A robot's upper arm is a trough, open on its outer side, with cables clipped inside; this part closes it against coolant and oil mist and comes off for repairs. The arm's flat rim follows two circles joined by tangents. With the origin in the lower circle's centre, the opening has radius 54 mm there and 43 mm at (0, 250), and the rim's outer edge lies at 61 and 50 mm. Eleven M4 threads stand at (0, 289), (±38.5, 252), (±42, 172), (±46, 88), (±50, 2) and (±26, -43). A rubber seal, 0.8 mm thick when squeezed, lies between. The only loads are the seal's pressure and a leaning hand. We need 1,500 a year.

The cover has to press a seal evenly between screws up to 86 mm apart, and otherwise carries only a leaning hand. A flat sheet does that, so it is laser-cut from 5052 aluminium, which stands up to coolant and needs no forming tool.

At 2.5 mm it is about 16 times as stiff as a 1 mm sheet, since stiffness grows with the cube of thickness. That keeps the edge from bowing between screws.

The outline has radii of 57 and 46 mm round the same two centres. It overlaps the opening by 3 mm and stays about 4 mm inside the rim's outer edge, so nothing catches on it. The eleven holes are 4.5 mm, which leaves play for the scatter of the threads. The top hole keeps 4.7 mm of metal to the edge.

The part in FreeCAD (millimetres):

```python
"""Arm cover."""

import math
import FreeCAD as App
import Part
from FreeCAD import Vector

ARM_LENGTH = 250
CLEARANCE = {3: 3.4, 4: 4.5, 5: 5.5, 6: 6.6, 8: 9, 10: 11}


def both(points):
    """The points, and their mirror images across the first axis."""
    return [*points, *[(p[0], -p[1], *p[2:]) for p in reversed(points) if p[1]]]


def outline(corners, inset=0.0):
    """The face inside a band that is laid round two circles (u, v, r), the second straight above the first."""
    (u, v1, r1), (_, v2, r2) = corners
    lean = math.asin((r1 - r2) / (v2 - v1))
    r1, r2 = r1 - inset, r2 - inset
    c, s = math.cos(lean), math.sin(lean)
    low_right, low_left = Vector(u + r1 * c, v1 + r1 * s, 0), Vector(u - r1 * c, v1 + r1 * s, 0)
    top_right, top_left = Vector(u + r2 * c, v2 + r2 * s, 0), Vector(u - r2 * c, v2 + r2 * s, 0)
    return Part.Face(Part.Wire([
        Part.Arc(low_left, Vector(u, v1 - r1, 0), low_right).toShape(),
        Part.LineSegment(low_right, top_right).toShape(),
        Part.Arc(top_right, Vector(u, v2 + r2, 0), top_left).toShape(),
        Part.LineSegment(top_left, low_left).toShape(),
    ]))


ARM_SIDE = [(0, 0, 62), (0, ARM_LENGTH, 51)]
ARM_COVER = 2.5
ARM_SCREWS = [(x, z) for z, x in both([(289, 0), (252, 38.5), (172, 42), (88, 46), (2, 50), (-43, 26)])]
corners = ARM_SIDE
thickness = ARM_COVER
screws = ARM_SCREWS
inset = 5

plate = outline(corners, inset).extrude(Vector(0, 0, thickness))
holes = [Part.makeCylinder(CLEARANCE[4] / 2, thickness + 2, Vector(x, y, -1)) for x, y in screws]
plate = plate.cut(holes)

result = plate
Part.show(result)
```
